The dust bin of a robot vacuum needs a lid that the owner opens every week and that also latches the bin into the robot. Datum: x from the robot's middle plane, y back from the wheel axis, z from the bin's rim. The bin spans x ±72 from y 24 to a radius of 162, with 2 mm walls and side openings 6.8 long and 2.6 high, their tops at z −10.5, at y 32.5 and 135; ribs of the deck pass at z 2.3. The robot's rear wall, inner radius 159.7, ends above the bin at z 2.5, and there is 4.5 mm of free depth under the lid at the middle of the rear. A pump, 13 across, must be kept down at (62.6, 83), its top at z −15.5, and a filler plug 16.5 across at (−50, 140.5) stays reachable. Emptying pulls the bin back with 25 N and can put 16 kPa on the lid over 100 × 102 mm. Make 50,000 a year.

One clear ABS moulding can be cover, hinge-free snap and latch. The plate is 2 mm thick, which leaves 0.3 under the deck's ribs.

Four hooks, 6 wide, reach into the bin's side openings. Their barbs bend 0.7 over nearly 12 mm, a strain near 1.1 %, and are ramped both ways so that a pull opens the lid. The upper ramp drops 1.2 over its 0.7, so at a friction of 0.5 the 5 N that bends a hook becomes 5 × (0.5 + 0.58) / (1 − 0.5 × 0.58) = 8 N of pull. Freeing the two rear hooks then takes about 12 N at the tongue's end, the only edge that stands out, and 12 × 30 / 13.3 = 27 MPa at the tongue's root, where ABS yields near 40. A drop of only 0.5 would take 32 N a hook, 50 N at the tongue's end and 113 MPa at its root. The lower ramp has 1.1 of height left for its 1 mm, so closing takes 5 × (0.5 + 0.91) / (1 − 0.5 × 0.91) = 13 N a hook, which a thumb over each gives. Windows above them let the mould form the barbs without slides.

Two slits free a tongue 20 wide at the rear. Its barb, 12 wide, rises 1 mm past the lower edge of the robot's rear wall; 25 N on that is about 2 MPa. Pressing it clear bends the tongue 1 mm over 26, under 0.5 % strain. A lip at its end gives the finger a hold.

Short lips locate the lid, a rib ends 0.1 over the pump, and an 18.5 hole clears the filler. At 16 kPa the plate sees about 12 MPa but bows some millimetres; I accept that for a blocked inlet.

The model, in build123d:

```python
"""Bin lid. x and y are the brief's; z counts from the floor here, and the bin's rim lies at 63.5."""

import math
from build123d import *

WALL = 2
DRAFT = 0.5
SHUT_DRAFT = 3  # on hidden edges where the mould's halves shut on each other
WAIST_R = 163
RIM_R = 161.2
WAIST_Z = 34
TOP_Z = 77
BARB = 0.7
BOX_X = 72
BOX_FRONT = 24
BOX_R = 162
BIN_Z = 63.5
BAY_Z = 66
CHANNEL_X = 62.6
PUMP_Y = (66, 100)
PUMP_Z = 41.5
FILL_AT = (-50, 140.5)
FILL_D = 12.5
LID_HOOK_Y, LID_HOOK_W, LID_HOOK_Z, TONGUE_W, TONGUE_ROOT = (32.5, 135), 6, 53, 20, 133
CUT = Mode.SUBTRACT
KEEP = Mode.INTERSECT


def rect(x0, x1, y0, y1, radius=0):
    with BuildSketch() as sketch:
        with Locations(((x0 + x1) / 2, (y0 + y1) / 2)):
            RectangleRounded(x1 - x0, y1 - y0, radius) if radius else Rectangle(x1 - x0, y1 - y0)
    return sketch.sketch


def pad(width, height, at=(0, 0), radius=0):
    return rect(at[0] - width / 2, at[0] + width / 2, at[1] - height / 2, at[1] + height / 2, radius)


def discs(radius, *points):
    with BuildSketch() as sketch:
        with Locations(*points or [(0, 0)]):
            Circle(radius)
    return sketch.sketch


def outline(*points):
    """A polygon; a third number rounds that corner."""
    with BuildSketch() as sketch:
        Polygon(*[p[:2] for p in points], align=None)
        for x, y, radius in (p for p in points if len(p) == 3):
            fillet(sketch.vertices().sort_by_distance((x, y, 0))[0], radius)
    return sketch.sketch


def merged(*sketches, less=(), within=None):
    with BuildSketch() as sketch:
        for one in sketches:
            add(one)
        for one in less:
            add(one, mode=CUT)
        if within:
            add(within, mode=KEEP)
    return sketch.sketch


def paired(*sketches):
    """The sketches and their mirror images."""
    return merged(*sketches, *[one.mirror(Plane.YZ) for one in sketches])


def prism(sketch, start, end, draft=DRAFT, along="z"):
    """The sketch at start, extruded to end and narrowing by the draft. Along x the sketch is (y, z), along y it is (x, z)."""
    plane, sign = {"z": (Plane.XY, 1), "x": (Plane.YZ, 1), "y": (Plane.XZ, -1)}[along]
    with BuildPart() as part:
        extrude(sketch, abs(end - start), dir=(0, 0, 1), taper=draft)
    return plane.offset(sign * start).location * (part.part if sign * end > sign * start else part.part.mirror(Plane.XY))


def grow(sketch, start, end, draft=DRAFT, along="z"):
    add(prism(sketch, start, end, draft, along))


def common(*solids):
    with BuildPart() as part:
        add(solids[0])
        for solid in solids[1:]:
            add(solid, mode=KEEP)
    return part.part


def lean(height, draft=DRAFT):
    return height * math.tan(math.radians(draft))


def wall_r(z):
    return WAIST_R + (RIM_R - WAIST_R) * (z - WAIST_Z) / (TOP_Z - WAIST_Z)


def box_outline(inset=0):
    with BuildSketch() as sketch:
        add(rect(inset - BOX_X, BOX_X - inset, BOX_FRONT + inset, 200))
        Circle(BOX_R - inset, mode=KEEP)
        fillet(sketch.vertices(), max(4 - inset, 0.8))
    return sketch.sketch


def hook_taper():
    """The sides of the lid's hooks and of the windows over them."""
    width = LID_HOOK_W + 2 * lean(BIN_Z + WALL - LID_HOOK_Z, SHUT_DRAFT)
    return prism(merged(*[pad(200, width, (0, y)) for y in LID_HOOK_Y]), BIN_Z + WALL, LID_HOOK_Z - 3, SHUT_DRAFT)


def hook_windows(low=LID_HOOK_Z):
    return common(prism(paired(rect(BOX_X - WALL - 0.25, 90, 0, 170)), BIN_Z + WALL, low), hook_taper())


top, face, catch = BIN_Z + WALL, BOX_X - WALL - 0.1, wall_r(BAY_Z) - WALL - 0.4
with BuildPart() as lid:
    slits = paired(rect(TONGUE_W / 2, TONGUE_W / 2 + 1.2, TONGUE_ROOT, 180))
    grow(merged(box_outline(), pad(TONGUE_W, 8, (0, BOX_R - 1.5), 1.5), less=[slits, discs(FILL_D / 2 + 3, FILL_AT)]), BIN_Z, top, 0)
    grow(outline((catch - 4, top), (catch, top), (catch, top + 1.5), (catch - 1, top + 1.5)), -6, 6, 0, "x")  # the latch's barb
    grow(rect(-TONGUE_W / 2 + 1.5, TONGUE_W / 2 - 1.5, BOX_R + 0.7, BOX_R + 2.5), BIN_Z, BIN_Z - 2, 0)
    lips = paired(rect(57, 66, 0, 40), rect(20, 38, 145, 170))  # locate it in the bin
    grow(merged(box_outline(WALL + 0.15), less=[box_outline(WALL + 1.6)], within=lips), BIN_Z, BIN_Z - 2.5, 0)
    hook = outline((face - 1.55, BIN_Z), (face, BIN_Z), (face, LID_HOOK_Z), (face + BARB, LID_HOOK_Z - 1.2), (face + BARB, LID_HOOK_Z - 1.3),
                   (face - 0.3, LID_HOOK_Z - 2.4), (face - 1.3, LID_HOOK_Z - 2.4))  # ramped both ways; the upper ramp is steep, so that a pull opens the lid
    add(common(prism(paired(hook), 0, 170, 0, "y"), hook_taper()))
    grow(pad(9, 1.8, (CHANNEL_X, sum(PUMP_Y) / 2)), BIN_Z, PUMP_Z + 6.6)  # holds the pump in its cradle
    add(hook_windows(), mode=CUT)

result = lid.part
```
